- Purpose: hold a robot's battery in a hatch in the floor plate, and bring it down for exchange.
- Battery: 170 × 102 × 78 mm, 2.6 kg, resting on a foam pad of 100 × 60 × 5 that is pressed to 3.5 mm.
- Hatch: 177 × 109 mm, in a plate whose underside is 37 mm above the floor.
- M4 threads in that underside, from the hatch's centre: ±97 along its length, ±42 across.
- The battery's underside must end 40.5 mm above the floor.
- Load: 26 N of weight plus 100 N from the pads, jolts included.
- Nothing may hang lower than 30 mm above the floor.
- Hands reach in when the pack is changed. One per robot, 1,500 a year.

The battery has to be located sideways and carried from below, with little height to spare. A shallow pan of 2 mm S235 does this. The top of its floor lies level with the plate's underside, and its walls stand up through the hatch.

Inside, the pan is 171 × 103 mm, 0.5 mm clear of the battery all round. Outside it is 175 × 107, 1 mm clear of the hatch. The walls rise 28 mm above the floor, enough to guide the pack. They stop short of the corners, so no corner needs welding.

Four tabs, 12 mm wide, reach the screws. Each carries 126 / 4 = 32 N at 13.5 mm, or about 53 MPa in the tab.

The blank is laser cut and folded, then tumbled to take the edges off for the hands that change the pack, and zinc plated.

The model, in FreeCAD:

```python
"""Battery bay; x and y count from the hatch's centre, z from the pan's underside, 35 mm above the ground."""

import math
import FreeCAD as App
import Part
from FreeCAD import Vector

CLEAR = {3: 3.4, 4: 4.5, 5: 5.5, 6: 6.6}  # ISO 273 medium
BATTERY, BAY_T, BAY_TAB_W, BAY_SCREWS = (170, 102, 78), 2, 12, [(x, y) for x in (-97, 97) for y in (-42, 42)]


def holes(t, *sets):
    """Round holes through a plate (z 0 to t), each set as (diameter, places)."""
    return [Part.makeCylinder(d / 2, t, Vector(*place)) for d, places in sets for place in places]


def slot(length, width, y, t):
    """A slot along x, centred on (0, y), with length between the centres of its round ends."""
    h, r = length / 2, width / 2
    outline = Part.Wire([
        Part.LineSegment(Vector(-h, y - r), Vector(h, y - r)).toShape(),
        Part.Arc(Vector(h, y - r), Vector(h + r, y), Vector(h, y + r)).toShape(),
        Part.LineSegment(Vector(h, y + r), Vector(-h, y + r)).toShape(),
        Part.Arc(Vector(-h, y + r), Vector(-h - r, y), Vector(-h, y - r)).toShape(),
    ])
    return Part.Face(outline).extrude(Vector(0, 0, t))


def flange(a, b, t, height):
    """A flange on the edge a to b of a plate (z 0 to t), bent up to z = height at an inner radius of t."""
    along = Vector(*b) - Vector(*a)
    out = along.cross(Vector(0, 0, 1)).normalize()

    def point(u, z):
        return Vector(*a) + out * u + Vector(0, 0, z)

    s = math.sqrt(0.5)
    section = Part.Wire([
        Part.Arc(point(0, t), point(t * s, 2 * t - t * s), point(t, 2 * t)).toShape(),
        Part.makePolygon([point(t, 2 * t), point(t, height), point(2 * t, height), point(2 * t, 2 * t)]),
        Part.Arc(point(2 * t, 2 * t), point(2 * t * s, 2 * t - 2 * t * s), point(0, 0)).toShape(),
        Part.LineSegment(point(0, 0), point(0, t)).toShape(),
    ])
    return Part.Face(section).extrude(along)


x, y, (tab_x, tab_y) = BATTERY[0] / 2 + 0.5 - BAY_T, BATTERY[1] / 2 + 0.5 - BAY_T, BAY_SCREWS[-1]
bay = Part.makeBox(2 * x, 2 * y, BAY_T, Vector(-x, -y, 0))
bay = bay.multiFuse([slot(2 * tab_x, BAY_TAB_W, side * tab_y, BAY_T) for side in (-1, 1)])
bay = bay.cut(holes(BAY_T, (CLEAR[4], BAY_SCREWS)))

walls = [
    flange((2 - x, -y), (x - 2, -y), BAY_T, 30),
    flange((x, 12 - tab_y), (x, tab_y - 12), BAY_T, 30),
]
walls += [wall.rotated(Vector(0, 0, 0), Vector(0, 0, 1), 180) for wall in walls]
bay = bay.multiFuse(walls).removeSplitter()

result = bay
Part.show(result)
```
